Two uprights stand at the tail of a cleaning machine, so 400 a year. Each holds the rear cladding, the end of a tank shelf and one side of the hood's hinge beam.

From the machine's middle, y rearward and z up from the floor: the post stands on the floor plate at z 336, centred at x 215. The cladding lies on its rear face at y 524. It is two sheets of 2 mm, held by M6 screws from outside at z 360, 500 and 635. The hinge beam, 30 mm square, meets its inner face at x 200, with its top at z 687. The shelf's edge reaches it at y 494, z 556, and brings 150 N down.

The hood's gas spring pulls 210 N rearward at z 696. Nobody can reach behind the post once the tank is in. Expect splashes.

The screws come from outside and nobody can hold a nut behind, so the post needs threads of its own that survive repeated removal of the cladding. I use 30 × 30 × 3 mm square tube with 9 mm holes for M6 blind rivet nuts. The 3 mm wall is the thickest that these nuts grip.

The tube is 351 mm long, from floor plate to the top of the hinge beam. The holes sit 24, 164 and 299 mm from its foot, in the rear wall only, so the other faces stay whole for welding.

The lowest hole is the weakest place: 210 N × 336 mm is 71 N m, or about 36 MPa with the hole taken off. S235 has ample reserve, and the shelf braces the post as well. It is sawn, drilled, welded in and coated with the frame.

The floor plate shuts the foot, so with an open top splashes would stand inside, where the coating hardly reaches, and rust the tube. I shut the top with a plastic plug for 30 × 30 × 3 mm tube, pressed in once the frame is coated, as the oven would spoil it. The cladding covers the three holes. The plug's head is flat and at most 5 mm high, since the hood's frame shuts 14 mm above the post. The hinge beam's weld is ground flush on top before coating, so that the head seats.

The model, in OpenSCAD:

```openscad
// Rear post. The origin is the middle of its foot, on the floor plate; y points rearward, z up.

$fn = 96;

TUBE = 30;
TUBE_WALL = 3;
FLOOR_Z = 330;
FLOOR_T = 6;
FLOOR_TOP = FLOOR_Z + FLOOR_T;
POST_TOP = 687;
REAR_SCREWS_Z = [360, 500, 635];
RIVET_NUT_HOLE = 9;
eps = 0.01;

length = POST_TOP - FLOOR_TOP;  // a plastic plug shuts the top once the frame is coated

module rounded_square(size, r) {
    offset(r = r) square(size - 2 * r, center = true);
}

// Square tube along z, from 0.
module tube(length, size = TUBE, wall = TUBE_WALL) {
    linear_extrude(length)
        difference() {
            rounded_square(size, wall + 1);
            rounded_square(size - 2 * wall, 1);
        }
}

difference() {
    tube(length);
    for (z = REAR_SCREWS_Z)
        translate([0, TUBE / 2 - TUBE_WALL - 1, z - FLOOR_TOP])
            rotate([-90, 0, 0])
                cylinder(d = RIVET_NUT_HOLE, h = TUBE_WALL + 1 + eps);
}
```
